Design the folding handle by which a worker steadies an empty machinery skate while it hangs on a crane. It never bears the skate's weight.

- It swings in a curled steel tongue, 60 mm wide and 9 mm inside. The tongue's axis is level, 91 mm above the floor and 12.5 mm out from a flat side plate.
- The tongue's open side is closed by a pad after the handle is laid in.
- Beside the tongue, two flat wings lie 4.5 mm above the axis, from 34 to 64 mm either side of the middle, and reach 22 mm out from the plate. They must stop the handle when it is raised level.
- Released, it hangs flat beside the plate and stays clear of the floor.
- One hand pulls with up to 300 N.
- 600 a year, painted with the chassis.

A closed loop of 8 mm round C45 does this in one piece. It turns freely in the 9 mm curl, and hanging, it leaves 8.5 mm to the side plate.

The loop is 90 mm wide between rod centres. Its legs stand 45 mm from the middle, under the wings, which stop it level. Four bends of 14 mm radius leave a straight top of 62 mm, just enough for the 60 mm tongue.

The rod's ends meet in that top with a 1 mm gap. The tongue encloses them, so the loop needs no weld and cannot spring out.

The grip lies 65 mm below the axis, which keeps the hanging rod 22 mm off the floor. It is 82 mm wide inside, enough for three gloved fingers. Pulled up, each leg bears on its wing's edge, 9.5 mm out from the axis, with 150 × 65 / 9.5 = 1026 N. This acts 14.3 mm outside the tongue's end, and each half of the hand's pull about 10 mm inside it, so the rod's top and grip share a moment of 1026 × 14.3 + 150 × 10 = 16 200 N mm. Even if one of them took it all, the rod would bend at 16 200 / 50.3 = 322 MPa, within bright C45 bar, which yields at about 500 MPa.

CAD program (build123d, mm):

```python
"""Handle, as it hangs: the origin is in the middle of the tongue's axis, X runs along that axis and Y is up."""

from build123d import *

ROD_D, HANDLE_W, HANDLE_DROP, HANDLE_R = 8, 90, 65, 14
HANDLE_JOINT = 1  # the rod's ends meet inside the curl

half = HANDLE_W / 2
with BuildPart() as part:
    with BuildLine() as path:
        FilletPolyline((HANDLE_JOINT / 2, 0), (half, 0), (half, -HANDLE_DROP), (-half, -HANDLE_DROP), (-half, 0), (-HANDLE_JOINT / 2, 0),
                       radius=HANDLE_R)
    with BuildSketch(Plane.YZ.offset(HANDLE_JOINT / 2)):
        Circle(ROD_D / 2)
    sweep(path=path.wire())

result = part.part
```
